- Sets the jog speed on a tester's keypad; turned with two fingers through 280°.
- Sits on a potentiometer shaft, 6 mm, plain and round, that stands 14 mm out of the keypad plate. Datum: where the shaft's axis meets the plate's face.
- The plate's hole for the shaft is 7.5 mm; the knob must not rub on the plate.
- Neighbouring key caps begin 21 mm to the left of the axis and 27.4 mm away on the right; fingers need room between.
- The setting must be readable at a glance.
- It must come off for service.
- Indoor use, dry hands or gloves.
- 40 a year.

At 40 a year a mould makes no sense, so the knob is turned from 6061 bar and anodised.

The diameter is 19 mm. That leaves 11.5 mm to the keys on the left and 17.9 mm on the right. It is 20 mm high, enough for two fingertips.

The bore is reamed to 6.03 mm and is 14 mm deep. With the knob held 1 mm off the plate, 13 mm of shaft sits in it and the end doesn't bottom. A pilot runs 1 mm deeper for the reamer's end. One M3 set screw, 6 mm above the lower face, grips the plain shaft and lets the knob come off.

A groove 1.7 mm wide and 0.5 mm deep runs from the centre of the top to the edge as the pointer. The knob is anodised black, and a groove as black as the top can't be read at a glance. So it is filled with white paint over its full length and width after anodising, and the top is wiped clean before the paint dries. The top edge has a 1 mm chamfer, the lower one 0.4 mm.

CAD program (FreeCAD, mm):

```python
"""Knob. The origin is the middle of its lower face, 1 mm above the plate's face."""

import FreeCAD as App
import Part
from FreeCAD import Vector

UP = Vector(0, 0, 1)
LEFT = Vector(-1, 0, 0)
KNOB_D = 19
KNOB_H = 20
KNOB_BORE = 14
KNOB_SET_Z = 6
KNOB_POINTER = (0, 1.7, 0.5)


def turned(profile):
    """A profile of (radius, z), revolved about z."""
    points = [Vector(x, 0, z) for x, z in profile]
    section = Part.Face(Part.makePolygon(points + points[:1]))
    return section.revolve(Vector(0, 0, 0), UP, 360)


r, (start, width, depth) = KNOB_D / 2, KNOB_POINTER
knob = turned([(0, 0), (r - 0.4, 0), (r, 0.4), (r, KNOB_H - 1), (r - 1, KNOB_H), (0, KNOB_H)])
knob = knob.cut(Part.makeCylinder(6.03 / 2, KNOB_BORE))
knob = knob.cut(Part.makeCylinder(5.8 / 2, KNOB_BORE + 1))
knob = knob.cut(Part.makeCylinder(3 / 2, r + 1, Vector(0, 0, KNOB_SET_Z), LEFT))

# pointer, filled with white paint after anodising
z = KNOB_H - depth
a = Vector(start + width / 2, width / 2, z)
b = Vector(start + width / 2, -width / 2, z)
c = Vector(start + KNOB_D, -width / 2, z)
d = Vector(start + KNOB_D, width / 2, z)
outline = Part.Wire([
    Part.Arc(a, Vector(start, 0, z), b).toShape(),
    Part.LineSegment(b, c).toShape(),
    Part.LineSegment(c, d).toShape(),
    Part.LineSegment(d, a).toShape(),
])
knob = knob.cut(Part.Face(outline).extrude(UP * depth))

result = knob.removeSplitter()
Part.show(result)
```
